- Output gear of a small worm reducer. The same part serves two drives in a mobile robot: one turns a 110-tooth gear at 130 mm centres, the other a 120-tooth ring at 140 mm. Both are module 2, 20 degrees.
- Datum: the free end of the reducer's shaft, which is 14 mm across and 40 long, with a 5 x 5 x 25 key centred 15 mm from the end.
- The mating teeth cover at least the first 16 mm from the datum.
- From 20 mm on, the shaft passes through a 48 mm hole in the mounting plate. The reducer's face starts at 37 mm.
- Worst torque: 34 N m, when a clutch slips. It runs in both directions, greased.
- It must not creep along the shaft.
- 400 needed a year.

The centre distances leave one tooth count for both places: 2 × 130 / 2 − 110 = 20, and likewise 140 − 120. The pitch diameter is then 40 mm and 34 N m puts 1.7 kN on a tooth. With a face of 16 mm the root sees about 1,700 / (16 × 2 × 0.32) = 166 MPa, so the gear is C45, turned, hobbed and then hardened.

The teeth alone would hold little more than half of the key. A hub of 30 mm diameter makes the part 28 mm long, covers the key, and fits into the plate's 48 mm hole, ending 9 mm short of the reducer. An M5 set screw through the hub, 22 mm from the shaft's end, presses on the key and stops the pinion from creeping. The teeth are thinned by 0.1 mm for backlash, since both drives reverse.

The part in build123d (millimetres):

```python
"""Pinion."""

import math
from build123d import *

LOW = (Align.CENTER, Align.CENTER, Align.MIN)


def polar(radius, angle):
    return radius * math.cos(math.radians(angle)), radius * math.sin(math.radians(angle))


LEAD_IN = 0.5  # chamfer of the bore at the hub's end
MODULE = 2
BACKLASH = 0.1
GEAR_W = 16
PINION_TEETH = 20
GEAR_BORE = 14
KEY_W = 5
KEY_IN_HUB = 2.3
PINION_HUB_D = 30
PINION_HUB_H = 12
PINION_SET_Z = 22


def toothed(teeth):
    """Involute teeth of 20 degrees, one of them on +x."""
    pitch_r = MODULE * teeth / 2
    base_r, tip_r, root_r = pitch_r * math.cos(math.radians(20)), pitch_r + MODULE, pitch_r - 1.25 * MODULE
    involute = lambda r: math.tan(math.acos(base_r / r)) - math.acos(base_r / r)
    half = lambda r: math.degrees((math.pi * MODULE / 2 - BACKLASH) / 2 / pitch_r + involute(pitch_r) - involute(max(r, base_r)))
    foot_r, step = max(base_r, root_r), 360 / teeth
    edges = []
    for k in range(teeth):
        point = lambda r, side, turn=k * step: polar(r, turn + side * half(r))
        for side in (-1, 1):
            edges.append(Edge.make_three_point_arc(point(foot_r, side), point(pitch_r, side), point(tip_r, side)))
            if foot_r > root_r:
                edges.append(Edge.make_line(point(root_r, side), point(foot_r, side)))
        edges.append(Edge.make_line(point(tip_r, -1), point(tip_r, 1)))
        edges.append(Edge.make_line(point(root_r, 1), point(root_r, -1, (k + 1) * step)))
    return Face(Wire(edges))


def keyed_gear(teeth, hub_d, hub_h):
    with BuildPart() as gear:
        extrude(toothed(teeth), amount=GEAR_W, dir=(0, 0, 1))
        Cylinder(hub_d / 2, GEAR_W + hub_h, align=LOW)
        with Locations((0, 0, GEAR_W + hub_h)):
            CounterSinkHole(GEAR_BORE / 2, GEAR_BORE / 2 + LEAD_IN, counter_sink_angle=90)
        Box(GEAR_BORE / 2 + KEY_IN_HUB, KEY_W, GEAR_W + hub_h, align=(Align.MIN, Align.CENTER, Align.MIN), mode=Mode.SUBTRACT)
    return gear.part


with BuildPart() as gear:
    add(keyed_gear(PINION_TEETH, PINION_HUB_D, PINION_HUB_H))
    with Locations(Plane.YZ * Pos(0, PINION_SET_Z)):
        Cylinder(5 / 2, PINION_HUB_D, align=LOW, mode=Mode.SUBTRACT)  # set screw on the key

result = gear.part
```
